This part closes the top and both sides of a portable transformer, sheds the 47 W lost inside and passes a 370 N lift from the handle to the chassis; 3,000 are needed a year. From the chassis' centre at ground level, the chassis is 137.6 mm wide, its top is at z = 176.5 and its end panels are at x = ±122, with top corners bevelled from y = 62, z = 174.7 to y = 67, z = 169.7; M4 threads wait on each side at x = ±116, z = 102.5 and x = ±73.5, z = 16, and on top at x = ±116, y = 0. The handle's M4 screws pass through the top at x = ±80.25 and ±90.75, y = 0, a switch toggle that reaches x = 137 needs shelter, both parts carry 0.07 mm of paint, no opening may admit a 4 mm rod, and no die as large as this part can be used. Two channels of 1.5 mm steel, 112 mm long across the case, 28 mm wide and 10 mm deep, are spot-welded under the top at x = ±85.5 and take the lift across to the shoulders; an M5 stud for the cover's earth wire is welded under the top at x = -40, y = -44.

One sheet over the top and down both sides needs only two bends and no corner welds. I take 1 mm DC01, punched flat on the turret, with the shoulders rolled afterwards. It is 138 mm wide inside, which leaves 0.2 mm a side for two coats of 0.07 mm.

The inside radius is 11 mm and clears the panels' bevelled corners by about 1 mm; a radius of 15 mm would touch them. The front edge runs to x = 139, 2 mm past the toggle, and its lower corners are rounded to 25 mm.

Heat leaves through 80 slots, 29 × 3.2 mm, all from one tool. The lower rows let air in through 36 cm². The upper rows run from the sides over the shoulders onto the top, where warm air collects. The holes for the ten cover screws are 5 mm, because their positions depend on the bends. The four handle holes lie in one flat face and need only 4.5 mm.

CAD program (FreeCAD, mm):

```python
"""Cover."""

from math import radians

import FreeCAD as App
import Part
from FreeCAD import Vector

FOOT_H = 10
CASE_L, CASE_W, CASE_TOP = 244, 140, 177.5
COVER_T, COVER_R = 1, 11  # sheet, inside radius
COVER_REAR, COVER_FRONT, COVER_HEM, HOOD_R = -121, 139, 11.5, 25
VENT_L, VENT_W, VENT_PITCH, VENTS = 29, 3.2, 7, 20
LOW_VENT_Z, TOP_VENT_Z = 64.5, 161.5  # lower ends of the two rows
SCREW_IN, MID_SCREW_Z, LOW_SCREW_X = 6, 102.5, 73.5
M4_CLEAR = 4.5
COVER_HOLE = 5
CHASSIS_TOP = CASE_TOP - COVER_T
END_SCREW_X = CASE_L / 2 - SCREW_IN
LOW_SCREW_Z = FOOT_H + SCREW_IN
SIDE_SCREWS = [(s * x, z) for x, z in ((END_SCREW_X, MID_SCREW_Z), (LOW_SCREW_X, LOW_SCREW_Z)) for s in (-1, 1)]
BRACKET_X = 85.5
BOSS_PITCH = 10.5
BOSSES = [s * BRACKET_X + k * BOSS_PITCH / 2 for s in (-1, 1) for k in (-1, 1)]


def arc_length(radius, thickness, k, angle=90):
    """What a bend takes in the flat."""
    return radians(angle) * (radius + k * thickness)


COVER_K = 0.5
COVER_BEND = arc_length(COVER_R, COVER_T, COVER_K)
COVER_FLAT_W, COVER_SHOULDER = CASE_W - 2 * (COVER_R + COVER_T), CASE_TOP - COVER_R - COVER_T
TOP_VENT_Y = COVER_FLAT_W / 2 - (VENT_L - COVER_BEND - (COVER_SHOULDER - TOP_VENT_Z))  # where the slots end on top


def rounded_block(width, top, radius):
    """Block from the hem up, with its two long top edges rounded."""
    block = Part.makeBox(COVER_FRONT - COVER_REAR, width, top - COVER_HEM, Vector(COVER_REAR, -width / 2, COVER_HEM))
    edges = [
        e for e in block.Edges
        if e.CenterOfMass.z > top - 0.01 and abs(e.CenterOfMass.y) > width / 2 - 0.01
    ]
    return block.makeFillet(radius, edges)


def vent(centre, along, depth):
    """Cutter for one slot, its length in the direction along."""
    a = along * ((VENT_L - VENT_W) / 2)
    tip = along * (VENT_L / 2)
    r = Vector(VENT_W / 2, 0, 0)
    outline = [
        Part.LineSegment(centre - a + r, centre + a + r),
        Part.Arc(centre + a + r, centre + tip, centre + a - r),
        Part.LineSegment(centre + a - r, centre - a - r),
        Part.Arc(centre - a - r, centre - tip, centre - a + r),
    ]
    return Part.Face(Part.Wire([g.toShape() for g in outline])).extrude(depth)


X, Y, Z = Vector(1, 0, 0), Vector(0, 1, 0), Vector(0, 0, 1)
VENT_XS = [(i - (VENTS - 1) / 2) * VENT_PITCH for i in range(VENTS)]

cover = rounded_block(CASE_W, CASE_TOP, COVER_R + COVER_T).cut(
    rounded_block(CASE_W - 2 * COVER_T, CHASSIS_TOP, COVER_R)
)
hood_edges = [
    e for e in cover.Edges
    if abs(e.CenterOfMass.x - COVER_FRONT) < 0.01 and abs(e.CenterOfMass.z - COVER_HEM) < 0.01
]
cover = cover.makeFillet(HOOD_R, hood_edges)

side_cuts = []
for y in (-CASE_W / 2, COVER_FLAT_W / 2):
    for z in (LOW_VENT_Z + VENT_L / 2, TOP_VENT_Z + VENT_L / 2):
        for x in VENT_XS:
            side_cuts.append(vent(Vector(x, y, z), Z, Y * (COVER_R + COVER_T)))
    for x, z in SIDE_SCREWS:
        side_cuts.append(Part.makeCylinder(COVER_HOLE / 2, COVER_R + COVER_T, Vector(x, y, z), Y))
cover = cover.cut(side_cuts).removeSplitter()

top_cuts = []
for y in (-TOP_VENT_Y - VENT_L / 2, TOP_VENT_Y + VENT_L / 2):  # the upper slots run on over the bend
    for x in VENT_XS:
        top_cuts.append(vent(Vector(x, y, CHASSIS_TOP), Y, Z * COVER_T))
for x in (-END_SCREW_X, END_SCREW_X):
    top_cuts.append(Part.makeCylinder(COVER_HOLE / 2, COVER_T, Vector(x, 0, CHASSIS_TOP)))
for x in BOSSES:
    top_cuts.append(Part.makeCylinder(M4_CLEAR / 2, COVER_T, Vector(x, 0, CHASSIS_TOP)))
cover = cover.cut(top_cuts).removeSplitter()

result = cover
Part.show(result)
```
